A mechanic sets a grease pump's relief pressure with this part, which presses a 5 N/mm coil spring, 4.5 mm in outside diameter, against a ball on a 2.5 mm seat. It works in the valve body's M6 thread, 8.5 mm deep from the body's outer face, and is locked by an M6 nut, 5.2 mm high and 10 mm across flats, on that face. The spring's outer end lies 4.3 mm below the face at 1.5 MPa and 6.8 mm at 4.0 MPa, which must be a positive stop; the spring pushes back with up to 25 N, all of it sits in grease, and 8,000 are used a year.

The stop sets the length. At 4.0 MPa the head should rest on the nut and the nut on the body, so the shank is 5.2 + 6.8 = 12 mm long.

For that, the nut must run right up to the head, which a thread's run-out would prevent. An undercut 4.6 mm in diameter and 1.6 mm wide ends the thread cleanly.

At the lowest setting about 3.6 mm of full thread still holds, ample for the spring's force. One turn moves the spring 1 mm, or 5 N, and changes the pressure by about 1 MPa.

I turn it from 10 mm hexagon brass bar, which cuts freely and leaves the flats ready-made. The 4 mm head takes the same spanner size as the nut, and can be held while the nut is tightened.

CAD program (CadQuery, mm):

```python
"""Adjusting screw. Its thread ends in an undercut, so that the lock nut runs right up to the head.

The origin is the middle of the head's underside, 5.2 mm outside the valve body's outer face at 4.0 MPa; the shank points to -z, into the body.
"""

import math

import cadquery as cq

M6 = (6, 1)
ADJUSTER_AF, ADJUSTER_HEAD, ADJUSTER_L = 10, 4, 12
UNDERCUT_W = 1.6


def undercut(thread):
    return thread[0] - 1.4 * thread[1]


across = ADJUSTER_AF
length = ADJUSTER_HEAD
thread = M6
stud = ADJUSTER_L

r, root, corner = thread[0] / 2, undercut(thread) / 2, across / 2 + 1.2

turned = (
    cq.Workplane("XZ")
    .polyline([
        (0, -stud),
        (root, -stud),
        (r, r - root - stud),
        (r, -UNDERCUT_W),
        (root, -UNDERCUT_W),
        (root, 0),
        (corner, 0),
        (corner, length - 1.2),
        (corner - 1.2, length),
        (0, length),
    ])
    .close()
    .revolve(360, (0, 0, 0), (0, 1, 0))
)

result = (
    cq.Workplane("XY", origin=(0, 0, -stud))
    .polygon(6, across / math.cos(math.pi / 6))
    .extrude(stud + length)
    .intersect(turned)
)
```
